- Covers the outer side of a robot joint, where a sheet-metal yoke turns with its screws and leads. 80,000 a year, eight per robot.
- Datum: joint axis = z, measured outward from the drive's middle; x along the yoke's leg (mm).
- Yoke leg: 1.5 thick, from z 20.5 to 22, 19.5 wide, with a round end about the axis. At the other end it bends inward, outside radius 3, to a web whose outside is at x 20. The web has lips that reach past the leg's edges, but only up to z 17.5.
- Screw heads at x ±7, y 0: 3.8 across, 1.5 high. Free holes of 2.2 at x 0, y ±7; a hub may fill them up to z 21.3.
- Two flat leads, together 7.3 wide and 1.1 thick, run along x over the heads and leave at both ends.
- The drive's cover, at z 16.5, turns beneath. Over its tail it rises to z 20.5 in a wedge, whose tip is 11.5 from the axis and which is 20 wide from 19 on. The tail comes within 68° of the leg, or within 90° where a plate on the wedge reaches z 22.
- Knocks in falls; must come off for repair.

The cap has to hide a leg that carries screws and moving leads, and still come off. It is moulded in PC-ABS with a 1.4 mm wall.

Its roof lies at z 25.6 inside. From the sheet that leaves 3.6 mm for 1.5 mm of screw head and 1.1 mm of lead. The rim is notched at both ends for the leads, and once more for the bend. The lips end 3.5 mm below the rim.

Two tabs grip the sheet's long edges at x = 12.5. Each has a ledge above the sheet and a barb that reaches 0.35 mm under it, so no screw is needed. A window above each barb lets a slide form it. The tabs end at z 19.2, and at the joint's limit they pass the drive's wedge by 0.8 mm. A plate on the wedge stands higher than the rim; its tip, also 11.5 from the axis, clears the cap's round end, which reaches 11.3, by only 0.2 mm.

Two posts stand on the sheet at y ±7 and carry pressure on the roof. Their pegs enter the free holes and keep the cap from sliding. They stop at z 21.35, just clear of whatever fills the holes from below.

The model, in CadQuery:

```python
"""Yoke cap."""

import math
import cadquery as cq

YOKE = 20                     # from an axis to the back of its yoke; two crossed yokes make a hip or an ankle
FACE = 20.5
HUB_R = 7
SPIGOT_H = 0.8
T = 1.5
LEG_R = 9.75
CLEAR = 2.2
OUTSIDE = FACE + T
CAP_R, CAP_FACE, CAP_RIM = 11.2, 27, 21
BARB = 0.35

SNAP_X = 12.5


def cap_windows():
    """Above each barb is a window, through which a slide forms it."""
    start, end = LEG_R - 0.6, 40
    width, height = 4, OUTSIDE - FACE + 0.05
    grow = 2 * (end - start) * math.tan(math.radians(1))
    window = (
        cq.Workplane("XZ", origin=(SNAP_X, 0, (FACE - 0.05 + OUTSIDE) / 2))
        .workplane(offset=start)
        .rect(width, height)
        .workplane(offset=end - start)
        .rect(width + grow, height + grow)
        .loft(ruled=True)
    )
    return window.union(window.mirror("XZ"))


def cap_plan(inset):
    """The cap's outline, moved inward by inset."""
    back = YOKE - T
    return (
        cq.Sketch()
        .push([((back - CAP_R) / 2, 0)])
        .rect(back + CAP_R - 2 * inset, 2 * (CAP_R - inset))
        .reset()
        .vertices("<X")
        .fillet(CAP_R - 0.3 - inset)
        .reset()
        .vertices(">X")
        .fillet(2.6 - inset)
        .reset()
    )


def cap_shell(wall=0.0):
    height = CAP_FACE - CAP_RIM
    draft = height * math.tan(math.radians(1))
    return (
        cq.Workplane(origin=(0, 0, CAP_RIM - wall))
        .placeSketch(cap_plan(wall), cap_plan(wall + draft).moved(cq.Location((0, 0, height))))
        .loft(ruled=True)
        .faces(">Z")
        .edges()
        .fillet(2.4 - wall)
    )


def cap_hooks():
    """The sheet's edge lies between a ledge and a barb, on a tab that hangs from the rim."""
    top, foot, edge = CAP_RIM + 0.5, FACE - 1.3, LEG_R + 0.05
    tab = [(CAP_R - 0.02, top), (edge, top), (edge, foot), (CAP_R - 0.02, foot)]
    barb = [(edge + 0.3, FACE - 0.05), (LEG_R - BARB, FACE - 0.05), (LEG_R - BARB, FACE - 0.4), (edge + 0.3, foot)]
    ledge = [(edge + 0.3, CAP_FACE - 1), (LEG_R - BARB - 0.1, CAP_FACE - 1), (LEG_R - BARB - 0.05, OUTSIDE), (edge + 0.3, OUTSIDE)]
    hook = cq.Workplane("YZ", origin=(SNAP_X, 0, 0))
    for w, shape in ((1.9, barb), (1.95, ledge), (3, tab)):
        hook = hook.union(
            cq.Workplane("YZ", origin=(SNAP_X, 0, 0)).polyline(shape).close().extrude(w, both=True)
        )
    return hook.union(hook.mirror("XZ"))


def lead_notch(start, end, half, top=CAP_FACE - 1.8):
    """A notch in a cap's rim, for the leads or for the yoke's bend."""
    return (
        cq.Workplane(origin=((start + end) / 2, 0, CAP_RIM - 2))
        .rect(end - start, 2 * half)
        .extrude(top - CAP_RIM + 2, taper=3)
    )


def cap_peg(y):
    """A peg with a spigot at its foot, both with draft."""
    top, foot = CAP_FACE - 1, FACE + SPIGOT_H + 0.05
    spigot_r = (CLEAR - 0.1) / 2
    return (
        cq.Workplane("XZ", origin=(0, y, 0))
        .polyline([
            (0, foot),
            (spigot_r - (OUTSIDE - foot) * math.tan(math.radians(3)), foot),
            (spigot_r, OUTSIDE),
            (1.5, OUTSIDE),
            (1.5 + (top - OUTSIDE) * math.tan(math.radians(1)), top),
            (0, top),
        ])
        .close()
        .revolve(360, (0, 0, 0), (0, 1, 0))
    )


CAP_WALL = CAP_R - LEG_R - 0.05
YOKE_CAP_NOTCHES = [(16.2, 40, 8.4), (15.7, 40, 20, OUTSIDE + 0.1), (-30, -8, 4.1)]

cap = cap_shell().cut(cap_shell(CAP_WALL))
for notch in YOKE_CAP_NOTCHES:
    cap = cap.cut(lead_notch(*notch))
cap = cap.union(cap_hooks()).cut(cap_windows())
for y in (-HUB_R, HUB_R):          # pegs in the two free hub holes
    cap = cap.union(cap_peg(y))

result = cap
```
